A small connector board in a gripper has to be held to its metal carrier, and the customer's cable plug has to be held to the board. One part should do both, at two places, so 3,000 a year.

Take the board's outer face as datum. The board is 1.6 mm thick with a 2.2 mm hole. Behind it the carrier is 5 mm thick, with an M2 thread right through. The plug's own board must rest 4.3 mm above the datum, the mated height of the connector, and is held by an M2 screw from outside. That screw takes the pull of the flat cable. The connector's side wall is 2.7 mm from the part's axis. Assembly is by hand, in a dry lab instrument.

The 4.3 mm between the boards is the one length that matters, so the body is exactly that, with a flat face at each end. I make it from brass hexagon bar: C360 cuts cleanly at this size, and the bar brings its own spanner flats.

The hexagon is 3.5 mm across flats, about 4.04 mm across corners. Whatever angle it stops at, 0.7 mm remains to the connector's wall. An M2 stud 6 mm long passes the 1.6 mm board and reaches 4.4 mm into the carrier, without coming out behind it. The other end is tapped M2, 2.6 mm deep. The drill goes 0.8 mm further for the tap, and its 118° point, which the model leaves out, another 0.5 mm. That still leaves 0.4 mm of solid brass above the stud at the centre, and 0.9 mm at the hole's edge.

The model, in build123d:

```python
"""Board post."""

from build123d import *

LEAD_IN = 0.3                                   # chamfer on the stud's tip
PITCH = {2: 0.4, 2.5: 0.45, 3: 0.5, 4: 0.7, 5: 0.8, 18: 0.75}
MODULE_SOCKET = (20.6, 4.6, 4.3)
POST_HEX = 3.5
POST_H = MODULE_SOCKET[2]
POST_SCREW = 2
POST_THREAD = 2.6
POST_STUD = 6
UP, DOWN = (Align.CENTER, Align.CENTER, Align.MIN), (Align.CENTER, Align.CENTER, Align.MAX)
CUT = Mode.SUBTRACT


def level(z):
    return Plane.XY.offset(z)


def underside(z):
    """Looks down; x and y keep their meaning on patterns that are symmetric about the x axis."""
    return Plane((0, 0, z), x_dir=(1, 0, 0), z_dir=(0, 0, -1))


def holes(face, points, d, depth, lead_in=0.0):
    with Locations(face), Locations(*points):
        Cylinder(d / 2, depth, align=DOWN, mode=CUT)
        if lead_in:
            Cone(d / 2, d / 2 + lead_in, lead_in, align=DOWN, mode=CUT)


def drilled_depth(d, depth):
    return depth + 2 * PITCH[d]


def tapped_holes(face, points, d, depth):
    holes(face, points, d, depth)
    holes(face, points, d - PITCH[d], drilled_depth(d, depth))


def spigot(face, d, height, lead_in=LEAD_IN):
    with Locations(face):
        Cylinder(d / 2, height - lead_in, align=UP)
        with Locations((0, 0, height - lead_in)):
            Cone(d / 2, d / 2 - lead_in, lead_in, align=UP)


with BuildPart() as post:
    with BuildSketch():
        RegularPolygon(POST_HEX / 2, 6, major_radius=False, rotation=30)
    extrude(amount=POST_H)
    spigot(underside(0), POST_SCREW, POST_STUD)
    tapped_holes(level(POST_H), [(0, 0)], POST_SCREW, POST_THREAD)

result = post.part
```
